Two small centrifuges sit side by side under a robot's deck. One hinged lid closes both during spinning, while a pipettor still reaches in from above.

Datum: the hinge axis, midway between its hinges; the shut lid lies toward -x, y along the axis.
- Deck surface 5 below the axis. A 2 mm pad for the lid sits at (-132, 0).
- Deck openings: 125 diameter, centred at (-76, ±64).
- Hinges at y = ±50: slots 16.8 wide, 3 mm pins, back wall 5.6 behind the axis. They stop the lid at 115°, touching it 6.9 from the pin.
- The pipettor's nose is 11.5 across. It enters at each centre and at points up to 27 from it toward +y, -y and -x.
- Someone may shove the open lid's edge with 20 N.
- Splashes, alcohol wiping.

300 a year.

The lid must cover two round openings, yet let a nose through at four points over each. A flat aluminium plate does this with one outline and one port shape, milled from 6 mm stock.

The plate runs from 10 to 142 mm in front of the axis and is 258 mm wide, which overlaps the openings by at least 2.5 mm. Corners of 48 mm follow the round bowls. Centred on the pin, its underside is 2 mm above the deck and rests on the pad.

Each port is a 28 × 88 mm slot along y joined to a 50 × 30 mm one toward the free edge. The nose has about 8 mm each side across the slot. The ports stay open, so fine spray can escape there.

Two ears, 16 mm wide with 3.1 mm bores, end 3.5 mm past the pin so that they clear the deck as they turn. If one ear takes the whole 20 N shove, 2.7 N·m on a 16 × 6 mm section is 28 MPa.

The part in FreeCAD (millimetres):

```python
"""Recovery cover."""

import FreeCAD as App
import Part
from FreeCAD import Vector

Y = Vector(0, 1, 0)
SIDES = (-1, 1)
DECK = 188
RECOVERY = [Vector(165, -42, DECK), Vector(165, -170, DECK)]
LID_T = 6
LID_PIN = 5
LID_EDGE = 10
EAR_W = 16
RECOVERY_EARS = (-50, 50)
RECOVERY_HINGE = Vector(241, -106, DECK + LID_PIN)


def block(size, low, high, at):
    length, width = size
    x, y = at
    return Part.makeBox(length, width, high - low,
                        Vector(x - length / 2, y - width / 2, low))


def pad(size, r, low, high, at=(0, 0)):
    """Block with round upright corners."""
    box = block(size, low, high, at)
    upright = [e for e in box.Edges if e.BoundBox.ZLength > 1]
    return box.makeFillet(r, upright)


def lid(length, width, r, ears):
    """A flat cover with ears for the hinge pins."""
    low, high = -LID_T / 2, LID_T / 2
    body = pad((length - LID_EDGE, width), r, low, high,
               (-(length + LID_EDGE) / 2, 0))
    body = body.multiFuse([block((2 * LID_EDGE + 7, EAR_W), low, high, (-LID_EDGE, y))
                           for y in ears]).removeSplitter()
    roots = [Vector(-LID_EDGE, y + s * EAR_W / 2, 0) for y in ears for s in SIDES]
    body = body.makeFillet(3.5, [e for e in body.Edges
                                 if e.BoundBox.ZLength > 1
                                 and any(e.CenterOfMass.distanceToPoint(p) < 0.01
                                         for p in roots)])
    return body.cut([Part.makeCylinder(3.1 / 2, EAR_W, Vector(0, y - EAR_W / 2, 0), Y)
                     for y in ears])


centres = [(p.x, p.y) for p in (s - RECOVERY_HINGE for s in RECOVERY)]
part = lid(142, 258, 48, RECOVERY_EARS)
part = part.cut([pad((28, 88), 4, -LID_T, LID_T, c) for c in centres])
part = part.cut([pad((50, 30), 4, -LID_T, LID_T, (x - 22, y)) for x, y in centres])

result = part
Part.show(result)
```
